The side bumpers of an inspection drone are built from two flat rails, one above the other, and this post ties them together.
- Rails: 1.5 mm laminate with 3.4 mm holes, their inner faces 35 mm apart.
- An M3 screw enters each end on the post's axis. Depending on what else it clamps, it reaches 3.5 to 7.5 mm into the post.
- A printed nylon sleeve, 8 mm outside, surrounds the post over nearly its whole length. Its bore will follow your section with 0.3 mm of play.
- In the finished bumper only the two ends can be reached, and the post must not turn while the second screw is driven.
- Load: the cage's rods bend the end of a post with up to 0.4 N m.
- Knocks and damp hands; it stays visible.
- 800 a year.

With only the ends in reach, no spanner can hold this post, so its section has to do it. I use hexagon bar, 5 mm across flats: in a matching bore it can't turn, and an 8 mm sleeve still has wall left round it.

The material is 6061-T6, sawn, turned and tapped on a lathe, then anodised red against wear and fingerprints. The length is 35 mm, the rails' spacing. Both ends are threaded M3 for 8.5 mm, one more than the longest screw needs, with the drill going 2 mm deeper. That leaves 14 mm solid in the middle and 1 mm of wall at the flats.

A chamfer at each end helps the post drop into its sleeve. It leaves an end ring 4.4 mm outside and 3 mm inside, which is the weakest section: 0.4 N m there gives about 61 MPa, a quarter of what the alloy bears before it yields.

The part in build123d (millimetres):

```python
"""Bumper post."""

from build123d import *

LEAD_IN = 0.3
POST_D = 5
POST_THREAD = 8.5
POST_L = 35
UP = (Align.CENTER, Align.CENTER, Align.MIN)
FLIP = Rot(180, 0, 0)


def rounds(places, diameter, z0, z1, mode=Mode.ADD):
    """A cylinder along the z of each place, in the part that is being built."""
    with Locations(*places):
        with Locations((0, 0, z0)):
            Cylinder(diameter / 2, z1 - z0, align=UP, mode=mode)


def holes(places, diameter, z0, z1):
    rounds(places, diameter, z0, z1, Mode.SUBTRACT)


length = POST_L
hexagon = True

face, flank = POST_D / 2 - LEAD_IN, 1
with BuildPart() as part:
    with BuildSketch():
        RegularPolygon(POST_D / 2, 6, major_radius=False) if hexagon else Circle(POST_D / 2)
    extrude(amount=length)
    with BuildSketch(Plane.XZ):
        Polygon((0, 0), (face, 0), (face + flank, flank), (face + flank, length - flank), (face, length), (0, length), align=None)
    revolve(axis=Axis.Z, mode=Mode.INTERSECT)
    ends = [Pos(0, 0, 0), Pos(0, 0, length) * FLIP]
    holes(ends, 2.5, 0, POST_THREAD + 2)
    holes(ends, 3, 0, POST_THREAD)

result = part.part
```
